Design the 328 mm long frame of an electric slide; 5,000 a year, with longer versions to follow. Datum: one end, mid-width, underside (x, y, z).

- Machine plate: M6 bolts at x 118 and 268, y ±38; 6 mm pins at x 133 and 253, y −38, under 7 mm high.
- Guide rail, 33 wide, 280 long, underside at z 5: M4 threads from below at x 164 and every 40 mm to ±120, y ±9.
- Moving inside: a foot 63 wide up to z 28, then a nut flange 46 wide up to z 50.5. A 32 mm neck leaves through the top.
- A 40 mm steel dust band lies at z 53.8 on two magnet strips, 2.5 × 1.2.
- End x 0: M5 screws at (y 37.5, z 23.5) and (−37.5, 7.5). End x 328: M5 at y ±36.5, z 12 and 26; 4 mm pins at y ±36.5, z 19.
- The table's skirts pass at y ±33.5 above z 53.3; a motor starts at y 46.

Load 700 N down, 47 N m; end blows 3.4 kN.

One constant section holds everything, so I extrude it in 6063-T6 and saw it to length; a longer slide needs no new die. The ends, underside and rail seat are then machined, and the part is anodised.

The section is a stepped channel. Below, it is 64.5 mm wide inside, clearing the foot by 0.75 mm a side, with walls over 11 mm thick that take the M6 holes and the M5 end threads. Above z 31 it narrows to 60.5 mm outside with 3.25 mm walls, which passes between the table's skirts. The slot is 34 mm, 1 mm clear of the neck on each side, and its lips are rebated for the magnets.

The rail seat is 33.2 mm wide; one flank is the shoulder that the rail is pushed against. Counterbores 2.4 mm deep sink the rail screws' heads and leave 2.6 mm of floor under them. One 6 mm pin hole is round and the other a 7 mm slot pointing at it, so pin spacing can vary.

The model, in CadQuery:

```python
"""Body."""

import math

import cadquery as cq

CLEAR = {3: 3.4, 4: 4.5, 5: 5.5, 6: 6.6}  # ISO 273 clearance holes
STOCK = 0.4  # on faces that are machined


def four(u, v, centre=(0, 0)):
    """The corners of a u x v pattern."""
    return [(centre[0] + a * u / 2, centre[1] + b * v / 2) for a, b in ((-1, -1), (1, -1), (1, 1), (-1, 1))]


def mirrored(half):
    return half + [(-u, v, r) for u, v, r in reversed(half)]


BODY_L = 328
BODY_W, LEDGE_Z, TOP_W, TOP_Z = 90, 31, 60.5, 53.8
RECESS_Z, RECESS_DEEP = (10.5, 25.5), 1.5
MOUNT_HOLES = four(150, 76, (BODY_L - 135, 0))  # for M6
BASE_DOWELS = [(MOUNT_HOLES[0][0] + 15, MOUNT_HOLES[0][1]), (MOUNT_HOLES[1][0] - 15, MOUNT_HOLES[1][1])]  # 6 H9 hole and slot underneath
SLOT_W, LIP_Z, UPPER_W, STEP_Z, LOWER_W, FLOOR_Z = 34, 51.2, 54, 28.8, 64.5, 6.5  # channel
SEAT_Z, SEAT_W = 5, 33.2  # rail seat; its -y flank is the datum shoulder
MAGNET_W, MAGNET_T = 2.5, 1.2
CAP_SCREWS = [(37.5, 23.5), (-37.5, 7.5)]
HOUSING_SCREWS, END_THREAD = four(73, 14, (0, 19)), 14
PIN_IN = 8
PIN_PRESS = 3.98
HOUSING_PINS = [(y, (HOUSING_SCREWS[0][1] + HOUSING_SCREWS[3][1]) / 2) for y, _ in HOUSING_SCREWS[:2]]
RAIL_W = 33
RAIL_BORE, RAIL_SINK = 8.2, 2.4  # for its screws' heads, in the body's underside
RAIL_HOLES = [(x, y) for x in range(-120, 121, 40) for y in (-9, 9)]
DOWEL_D = 6
DOWEL_DEEP = 7
DOWEL_SLOT = 7
BODY_SECTION = mirrored([
    (BODY_W / 2, -STOCK, 1), (BODY_W / 2, RECESS_Z[0], 0.4), (BODY_W / 2 - RECESS_DEEP, RECESS_Z[0], 0.4),
    (BODY_W / 2 - RECESS_DEEP, RECESS_Z[1], 0.4), (BODY_W / 2, RECESS_Z[1], 0.4), (BODY_W / 2, LEDGE_Z, 2),
    (TOP_W / 2, LEDGE_Z, 0.4), (TOP_W / 2, TOP_Z, 3), (SLOT_W / 2 + MAGNET_W, TOP_Z, 0),
    (SLOT_W / 2 + MAGNET_W, TOP_Z - MAGNET_T, 0), (SLOT_W / 2, TOP_Z - MAGNET_T, 0.4), (SLOT_W / 2, LIP_Z, 0.4),
    (UPPER_W / 2, LIP_Z, 3), (UPPER_W / 2, STEP_Z, 0.5), (LOWER_W / 2, STEP_Z, 1), (LOWER_W / 2, FLOOR_Z, 1),
    (RAIL_W / 2 - STOCK, FLOOR_Z, 0.4), (RAIL_W / 2 - STOCK, SEAT_Z + STOCK, 0.4)])


def toward(corner, other):
    """The point one corner radius away from a corner, on the way to another."""
    u, v, r = corner
    length = math.dist((u, v), other[:2])
    return (u + r * (other[0] - u) / length, v + r * (other[1] - v) / length)


def outline(corners):
    """A closed section in y and z, its square corners rounded by their radii."""
    flat = cq.Workplane("YZ").moveTo(*toward(corners[0], corners[1]))
    for i in range(1, len(corners) + 1):
        before, corner, after = (corners[j % len(corners)] for j in (i - 1, i, i + 1))
        flat = flat.lineTo(*toward(corner, before))
        if corner[2]:
            flat = flat.tangentArcPoint(toward(corner, after), relative=False)
    return flat.close()


body = outline(BODY_SECTION).extrude(BODY_L)

# rail seat
body = body.cut(
    cq.Workplane("XY")
    .box(BODY_L, SEAT_W, FLOOR_Z + 1 - SEAT_Z, centered=False)
    .translate((0, -RAIL_W / 2, SEAT_Z))
)

# machined underside
body = body.cut(
    cq.Workplane("XY")
    .box(BODY_L, BODY_W, STOCK, centered=(False, True, False))
    .translate((0, 0, -STOCK))
)

# mounting holes, with a round dowel hole and a slot that points at it
body = (
    body.copyWorkplane(cq.Workplane("XY", origin=(0, 0, LEDGE_Z)))
    .pushPoints(MOUNT_HOLES)
    .hole(CLEAR[6])
    .copyWorkplane(cq.Workplane("XY"))
    .moveTo(*BASE_DOWELS[0])
    .circle(DOWEL_D / 2)
    .moveTo(*BASE_DOWELS[1])
    .slot2D(DOWEL_SLOT, DOWEL_D)
    .cutBlind(DOWEL_DEEP)
)

# rail screws, from below
underside = cq.Workplane(cq.Plane(origin=(BODY_L / 2, 0, 0), xDir=(1, 0, 0), normal=(0, 0, -1)))
body = (
    body.copyWorkplane(underside)
    .pushPoints(RAIL_HOLES)
    .cboreHole(CLEAR[4], RAIL_BORE, RAIL_SINK, FLOOR_Z)
)

# pins and threads in the ends
body = (
    body.copyWorkplane(cq.Workplane("YZ", origin=(BODY_L, 0, 0)))
    .pushPoints(HOUSING_PINS)
    .hole(PIN_PRESS, PIN_IN + 1)
    .copyWorkplane(cq.Workplane("YZ", origin=(BODY_L, 0, 0)))
    .pushPoints(HOUSING_SCREWS)
    .hole(5, END_THREAD)
    .copyWorkplane(cq.Workplane("YZ"))
    .pushPoints(CAP_SCREWS)
    .circle(5 / 2)
    .cutBlind(END_THREAD)
)

result = body
```
